A robot's elbow motor slides 3 mm along a cast aluminium web to tension its toothed belt, and must then stay put. This part lies on the web's outer face, opposite the motor's mounting plate, which has M4 threads at (±21, ±8) mm from the motor axis; they are reached through slots 5 mm wide. A 22 mm pulley hub turns on the axis. The belt's near edge runs 11 mm off the web, and a fixed rib stands 32.5 mm from the axis on the side toward the driven pulley. From under the plate's edge to the rib, a groove 9.5 mm wide and 1.5 mm deep runs in the web's face, in line with the axis. The belt pulls the motor toward that rib with about 160 N. Make 400 a year, for a closed, dry space.

M4 heads are 7 mm across and would bear on barely 1 mm of soft casting each side of a 5 mm slot. A steel plate under all four spreads the load. At 4 N m each screw clamps with about 5 kN, so friction holds roughly 0.15 × 20 = 3 kN against the belt's 160 N.

The plate also sets the tension. An M4 thread runs in from its upper edge, and a screw there pushes against the rib. The edge lies 22 mm from the axis, which leaves 10.5 mm for screw head and lock nut. Both are 7 mm across flats and centred 3 mm off the web, so their corners dip 1 mm below its face, into the groove.

The thickness is 6 mm. That leaves 1 mm of steel each side of the edge thread, and with 4 mm screw heads the stack reaches 10 mm, 1 mm short of the belt.

S355 sheet is laser cut with a 24 mm hole that clears the pulley hub by 1 mm. Then the holes are drilled, the edge tapped, and the plate zinc plated.

The part in build123d (millimetres):

```python
"""J3 clamp plate."""

import math
from dataclasses import dataclass
from build123d import *

PITCH = {3: 0.5, 4: 0.7, 5: 0.8, 8: 1.25, 10: 1.5}
TAP_DRILL = {3: 2.5, 4: 3.3, 5: 4.2, 8: 6.8, 10: 8.5}
CLEAR = {3: 3.4, 4: 4.5, 5: 5.5, 8: 9, 10: 11}
LEAD_IN = 0.4
WAY = {"+X": Vector(1, 0, 0), "-X": Vector(-1, 0, 0), "+Y": Vector(0, 1, 0), "-Y": Vector(0, -1, 0), "+Z": Vector(0, 0, 1), "-Z": Vector(0, 0, -1)}


def four(u, v, centre=(0, 0)):
    return tuple((centre[0] + a * u, centre[1] + b * v) for a, b in ((1, 1), (-1, 1), (-1, -1), (1, -1)))


def tangents(circles):
    """The outward normal of the tangent that leaves each circle."""
    normals = []
    for (x0, y0, r0), (x1, y1, r1) in zip(circles, [*circles[1:], circles[0]]):
        run = Vector(x1 - x0, y1 - y0)
        way, sine = run.normalized(), (r0 - r1) / run.length
        normals.append(way * sine + Vector(way.Y, -way.X) * math.sqrt(1 - sine * sine))
    return normals


def facing(face, level, at=(0, 0)):
    """The plane that looks along face at that level; at holds the other two coordinates, in the order x, y, z."""
    place = list(at)
    place.insert("XYZ".index(face[1]), level)
    return Plane(tuple(place), (0, 1, 0) if face[1] == "X" else (1, 0, 0), WAY[face])


@dataclass(frozen=True)
class Holes:
    """Like holes that enter at one level. kind: drill (through), tap, tap through, ream, sink (flat bottom), bore, pilot (fine-bored) or seat (fine-bored, with a lead-in)."""
    name: str
    face: str
    level: float
    at: tuple
    d: float
    depth: float
    kind: str = "drill"

    def profile(self):
        r, z = self.d / 2, -self.depth
        if self.kind == "tap":
            core, end = TAP_DRILL[self.d] / 2, z - 2 * PITCH[self.d]
            return ((0, 0), (r, 0), (r, z), (core, z), (core, end), (0, end - core * math.tan(math.radians(20))))
        if self.kind == "seat":
            return ((0, 0), (r + LEAD_IN, 0), (r, -LEAD_IN), (r, z), (0, z))
        return ((0, 0), (r, 0), (r, z), (0, z))


J3_PLATE_SCREWS = four(21, 8)
J3_CLAMP_T = 6
J3_CLAMP_TOP = 22
J3_PULLEY_WAY = 24
J3_CLAMP = ((*J3_PLATE_SCREWS[3], 5), (*J3_PLATE_SCREWS[0], 5), (5, J3_CLAMP_TOP - 3, 3), (-5, J3_CLAMP_TOP - 3, 3), (*J3_PLATE_SCREWS[1], 5), (*J3_PLATE_SCREWS[2], 5), (0, 0, 18))


def outline(circles, inset=0.0, plane=Plane.XY):
    """The face whose edge runs anticlockwise round the circles, set in by inset."""
    normals, bends, edges = tangents(circles), [], []
    for k, (x, y, r) in enumerate(circles):
        before, after = normals[k - 1], normals[k]
        left = max(r - inset, min(r, 3)) if r > 0 else r - inset if r else 0
        centre = Vector(x, y) - (before + after) * ((left - r + inset) / max(1 + before.dot(after), 1e-6))
        bends.append((centre + before * left, Vector(-before.Y, before.X), centre + after * left))
    for (start, way, end), following in zip(bends, [*bends[1:], bends[0]]):
        if (end - start).length > 1e-6:
            edges.append(Edge.make_tangent_arc(start, way, end))
        edges.append(Edge.make_line(end, following[0]))
    return plane * Face(Wire(edges))


def turned(profile, plane=Plane.XY):
    """A profile of (radius, height) revolved about the plane's normal."""
    with BuildPart() as part:
        revolve(plane * Face(Wire.make_polygon([(r, 0, z) for r, z in profile])), Axis(plane.origin, plane.z_dir))
    return part.part


def holes(*sets):
    return [facing(s.face, s.level, at) * cutter for s in sets for cutter in [turned(s.profile())] for at in s.at]


J3_CLAMP_HOLES = (Holes("clamp screws", "+Z", J3_CLAMP_T, J3_PLATE_SCREWS, CLEAR[4], J3_CLAMP_T),)
JACK_THREAD = Holes("jack screw", "+Y", J3_CLAMP_TOP, ((0, J3_CLAMP_T / 2),), 4, J3_CLAMP_TOP - J3_PULLEY_WAY / 2 + 2, "tap")

with BuildPart() as plate:
    with BuildSketch():
        add(outline(J3_CLAMP))
        Circle(J3_PULLEY_WAY / 2, mode=Mode.SUBTRACT)
    extrude(amount=J3_CLAMP_T)
    add(holes(*J3_CLAMP_HOLES, JACK_THREAD), mode=Mode.SUBTRACT)

result = plate.part
```
